Each side of a camera cradle swings on a stub shaft that is put in from outside and tightened with a spanner. Measured outward from the cradle plate's inner face: the plate has a 30 mm bore and is 14 mm thick, spacers follow, and two 6906 bearings (30 mm bore) end at 52 mm, or 52.5 mm on the other side. An M30 x 1.5 nut, 6 mm thick, tightens against the plate's inner face. Just beyond the bearings that end at 52 mm a retaining ring leaves 42.5 mm open (the other side has none), and the fixed block's 47 mm bore ends at 59 mm; that opening should look closed. Count on 100 N at the plate, also from a knock. Dry use; 120 a year.

One shaft can clamp the whole stack if it has a shoulder outside the bearings and a thread at the inner end. I turn it from C45, blackened, because the thread is tightened hard and the bearings want a seat that doesn't wear.

The seat is 29.98 mm over 60 mm, so the bearings slide on by hand. The thread takes the first 11 mm and runs 3 mm into the plate, so the nut always tightens before it runs out. The shoulder is 35 mm, which bears on the inner ring and passes the retaining ring.

Outside the block a 50 mm head covers the 47 mm opening, 1 mm off its face, or 1.5 mm on the other side. Two 4 mm holes in it take a pin spanner. The head overlaps the opening by only 1.5 mm all round, so the 38 mm neck behind it is just 5 mm long: with 11 mm the head would stand 7 mm off, and from about 11° aside one would look in past its rim. At 1.5 mm off, 1.5 mm of overlap over 2.5 mm, both edges' chamfers included, hides the bore up to 30° aside; from farther round only a narrow slit shows.

A 20 mm bore takes out weight. From plate to bearings is 36 mm, so 100 N bends it with 3.6 N m, about 2 MPa even at the thread's core. Strength doesn't decide anything here; the bearing size does.

The part in CadQuery (millimetres):

```python
"""Tilt shaft. z runs outward from its threaded end, which lies 8 mm inward of the plate's inner face, or 7.5 mm on the other side."""

import cadquery as cq

EDGE = 0.5  # chamfer on the edges that stand out
SHAFT_FIT = 29.98
LENGTH = 74
BORE_D = 20

# The neck is short, so that the head lies 1 off the block's face, or 1.5 on the other side, and the opening looks closed
TILT_SHAFT = (
    cq.Workplane("XZ")
    .polyline([
        (SHAFT_FIT / 2 - EDGE, 0), (SHAFT_FIT / 2, EDGE), (SHAFT_FIT / 2, 60),
        (35 / 2 - EDGE, 60), (35 / 2, 60 + EDGE), (35 / 2, 63),
        (38 / 2 - EDGE, 63), (38 / 2, 63 + EDGE), (38 / 2, 68),
        (50 / 2 - EDGE, 68), (50 / 2, 68 + EDGE), (50 / 2, LENGTH - EDGE), (50 / 2 - EDGE, LENGTH),
        (BORE_D / 2 + EDGE, LENGTH), (BORE_D / 2, LENGTH - EDGE), (BORE_D / 2, EDGE), (BORE_D / 2 + EDGE, 0),
    ])
    .close()
    .revolve(360, (0, 0, 0), (0, 1, 0))
)

# A small blind hole ends in the drill's point
pin_hole = (
    cq.Workplane("XZ")
    .polyline([(0, 0), (4 / 2, 0), (4 / 2, -3), (0, -3 - 0.3 * 4)])
    .close()
    .revolve(360, (0, 0, 0), (0, 1, 0))
)

# pin spanner
result = (
    TILT_SHAFT
    .cut(pin_hole.translate((18, 0, LENGTH)))
    .cut(pin_hole.translate((-18, 0, LENGTH)))
)
```
